- Job: in a robot's ankle drive, hold the outer ring of the output bearing axially, between the bearing and the fixed ring gear behind it.
- Datum: the bearing's rear face, on the drive's axis.
- Bearing outer ring: 66 mm outside, edges broken by 0.5 mm.
- Ring gear: its nose, 64 mm inside and 68 mm outside, ends 1.8 mm behind the datum.
- A shim, nominally 0.2 mm, goes between bearing and this part. It is peeled to suit each drive.
- The stack must be 0.03 mm too thick, so that closing the drive nips the bearing.
- Housing bore round the part: 68 mm. A 60 mm hub turns inside it.
- Load: the ankle rod tilts the bearing with up to 43 N m, about 680 N at one edge.
- Closed space with gear grease. 2,800 a year.

The gear's nose alone would touch the bearing only between 64 and 65 mm diameter, a band half a millimetre wide. This ring bridges the two. It reaches from 61 to 67.7 mm, so it bears on about 2 mm of the bearing's face and nearly as much of the gear's. The outside has 0.15 mm of play in the housing, since nothing here needs centring. The bore is 0.5 mm clear of the turning hub, and still 0.35 mm with the ring pushed to one side.

Thickness is what counts. The gap of 1.8 mm, less 0.2 for the shim, plus 0.03 of nip, gives 1.63 mm. A laser cuts the blank from C45 sheet, and grinding brings it to thickness with flat faces. The shim takes up what scatter is left in bearing and housing, so the ring can be one size for every drive. Steel keeps the nip from being lost in a soft part under the edge load.

The part in build123d (millimetres):

```python
"""Ankle clamp ring. The drive's output face lies on z = 0 and looks along +z; the datum, the bearing's rear face, is at z = -14."""

import math
from functools import cache
from typing import NamedTuple
from build123d import *

Z = Vector(0, 0, 1)
HERE = Location()


def polar(radius, angle, *more):
    return (radius * math.cos(math.radians(angle)), radius * math.sin(math.radians(angle)), *more)


def circle_of(pcd, count, z, start=0):
    return [polar(pcd / 2, start + 360 * k / count, z) for k in range(count)]


class Screws(NamedTuple):
    """A set of like screws: heads bear at the seats and look along way; the thread begins grip below them."""

    kind: str
    d: float
    length: float
    grip: float
    way: Vector
    seats: list


CAP = "ISO4762"
BUTTON = "ISO7380"
PROUD = 2
BEARING_DEPTH = 6
FLANGE_DEPTH = 8
PILOT_DEPTH = 1
RING_FLANGE = 4
RING_SPIGOT = 1.5
END_WALL = 5
POST_HEIGHT = 3
COVER_HEIGHT = 12.5
CLAMP_STACK, SHIM, NIP = 1.8, 0.2, 0.03  # clamp ring and shim; each shim is peeled from 0.4 to suit its module's measured stack, so that the bearing's outer ring is nipped
HUB_GAP = 0.2
CASE_DOWEL_ANGLES = (200, 340)
WAVE_WASHER = (18, 20.6, 0.8, 1)
ENCODER_D = 29
BOARD = 1.6
PHASE_PITCH = 5.5
SENSOR_PITCH = 2.5
SENSOR_ANGLE = 300
BRAKE_LENGTH = 9


class Teeth(NamedTuple):
    """A two-ring (Wolfrom) planetary set: sun and fixed ring mesh with the planets' large step, the output ring with their small one."""

    module: float
    sun: int
    large: int
    small: int

    @property
    def fixed(self):
        return self.sun + 2 * self.large

    @property
    def output(self):
        return self.sun + self.large + self.small

    @property
    def carrier_ratio(self):
        return 1 / (1 - self.fixed * self.small / (self.large * self.output))

    @property
    def ratio(self):
        return (1 + self.fixed / self.sun) * self.carrier_ratio


class Module:
    """The sizes of one joint module. Screw circles are (circle, count, thread, length); dowels are (size, count, length, depth); motor is (outside, stack, length, air gap diameter, bore, rim);
    plug is (columns, rows); corner is the radius of the output bearing's edges; cooled: the radii between which the gap pad lies; rings: output bearings side by side.
    Without teeth it has a strain wave gear and a brake; fed: it has a supply of its own."""

    def __init__(self, name, od, nose, neck, bearing, corner, land, seal, flange, gear, motor, case, mount, output, dowels, board, torque, plug=(0, 0), cooled=None, teeth=None, fed=False, rings=1):
        self.name, self.od, self.nose, self.neck, self.bearing, self.flange, self.output = name, od, nose, neck, bearing, flange, output
        self.gear_d, self.board_d, self.torque, self.teeth, self.brake, self.fed = gear[0], board, torque, teeth, not teeth, fed
        self.corner, self.seal, self.cooled, self.rings, (self.columns, self.rows) = corner, seal, cooled, rings, plug
        self.ratio, self.shaft_nose = (teeth.ratio, 11) if teeth else (-100, 6)
        self.lip, self.hub = bearing[1] - land, bearing[0] + land - 0.5  # the shoulders of the output bearing
        self.stator_d, stack, length, self.gap_d, self.rotor_bore, self.rim = motor
        self.gear0 = BEARING_DEPTH + rings * bearing[2]
        self.gear1 = self.gear0 + gear[1]
        self.teeth0, self.teeth1 = self.gear0 + 4, self.gear1 - 3
        self.step = (self.teeth0 + self.teeth1) / 2
        self.coil0 = self.gear1 + RING_SPIGOT + 1
        self.stack0 = self.coil0 + (length - stack) / 2
        self.stack1, self.coil1 = self.stack0 + stack, self.coil0 + length
        self.wall0 = self.coil1 + 1 + BRAKE_LENGTH * self.brake
        self.wall1, self.shoulder = self.wall0 + END_WALL, self.wall0 - WAVE_WASHER[2]
        self.cover0, self.board0, self.length = self.wall1 - PILOT_DEPTH, self.wall1 + POST_HEIGHT, self.wall1 + COVER_HEIGHT + fed
        between = 180 / case[1]  # sockets lie between the case screws
        self.sockets = () if fed else (90 - between, 90 + between)
        self.peg_radius = ENCODER_D / 2 + 8 if self.rows > 1 else round(math.sqrt((board / 2) ** 2 - (1.5 * self.columns + 2) ** 2) - 4.9, 1)
        seat = self.wall1 + COVER_HEIGHT - case[2] - 0.5
        self.case = Screws(CAP, case[2], case[3], seat - self.gear1 + RING_FLANGE, -Z, circle_of(*case[:2], -seat, 90 + between * fed))
        self.case_dowels = [polar((self.od + max(self.stator_d, self.gear_d)) / 4, a) for a in CASE_DOWEL_ANGLES]  # in the middle of the wall
        seat = PROUD + mount[2]
        self.mount = Screws(CAP, mount[2], mount[3], neck - seat, Z, circle_of(*mount[:2], -seat, 90 - 180 / mount[1] * (not fed)))
        self.dowel, count, self.dowel_length, self.dowel_depth = dowels
        self.dowels = circle_of(output[0], count, 0, 90)
        self.posts = Screws(CAP, 2, 6, BOARD, -Z, [polar(board / 2 - 3.2, a, -self.board0 - BOARD) for a in ((60, 120) if fed else (90,)) + (210, 330)])
        coil = (self.stator_d / 2 - self.rim + self.gap_d / 2 + 1.3) / 2
        self.phases = [polar(coil, 270 + k * math.degrees(PHASE_PITCH / coil)) for k in (-1, 0, 1)]
        self.sensor = [polar(coil, SENSOR_ANGLE + k * math.degrees(SENSOR_PITCH / coil)) for k in (0, 1) if cooled]

    def output_screws(self, extra=0):
        """Through the limb and the flange into the reducer's output."""
        circle, count, d, length = self.output
        stack = d - 1 + extra
        return Screws(BUTTON, d, length + extra, stack + FLANGE_DEPTH + HUB_GAP, Z, circle_of(circle, count, stack, 90 - 180 / count))


ANKLE = Module("Ankle", od=83, nose=71, neck=11, bearing=(50, 66, 8), corner=0.5, land=5, seal=62, flange=55, gear=(68, 18), motor=(70, 10, 20, 51, 40, 2), case=(75.2, 4, 3, 50),
               mount=(77, 8, 3, 12), output=(36, 6, 4, 16), dowels=(4, 3, 16, 11), board=66, torque=(21, 59), plug=(7, 1), cooled=(15, 27), teeth=Teeth(0.6, 34, 30, 25))


def outline(*corners):
    """A polygon of corners (u, v) or (u, v, radius)."""
    with BuildSketch() as shape:
        Polygon(*[c[:2] for c in corners], align=None)
        for u, v, radius in (c for c in corners if len(c) > 2):
            fillet(shape.vertices().sort_by_distance((u, v, 0))[0], radius)
    return shape.sketch


@cache
def revolved(corners):
    """A solid about z from corners (diameter, z) or (diameter, z, chamfer); a negative chamfer is a radius."""
    points, ring = [], [Vector(c[0] / 2, c[1]) for c in corners]
    for k, corner in enumerate(corners):
        edge, here = corner[2] if len(corner) > 2 else 0, ring[k]
        if edge > 0:
            points += [tuple(here + (near - here).normalized() * edge)[:2] for near in (ring[k - 1], ring[(k + 1) % len(ring)])]
        else:
            points.append((here.X, here.Y, -edge) if edge else (here.X, here.Y))
    with BuildPart() as solid:
        revolve(Plane.XZ * outline(*points), Axis.Z)
    return solid.part.solid()


def turned(*corners, places=(HERE,), mode=Mode.ADD):
    add([revolved(corners).moved(place) for place in places], mode=mode)


def ring(outer, inner, z0, z1, edge=0, **how):
    turned((inner, z0), (outer, z0, edge), (outer, z1, edge), (inner, z1), **how)


m = ANKLE
stock = 0

with BuildPart() as clamp:
    ring(m.gear_d - 0.3, m.lip, NIP - m.gear0 - SHIM + stock, -m.gear0 - CLAMP_STACK - stock)

result = clamp.part
```
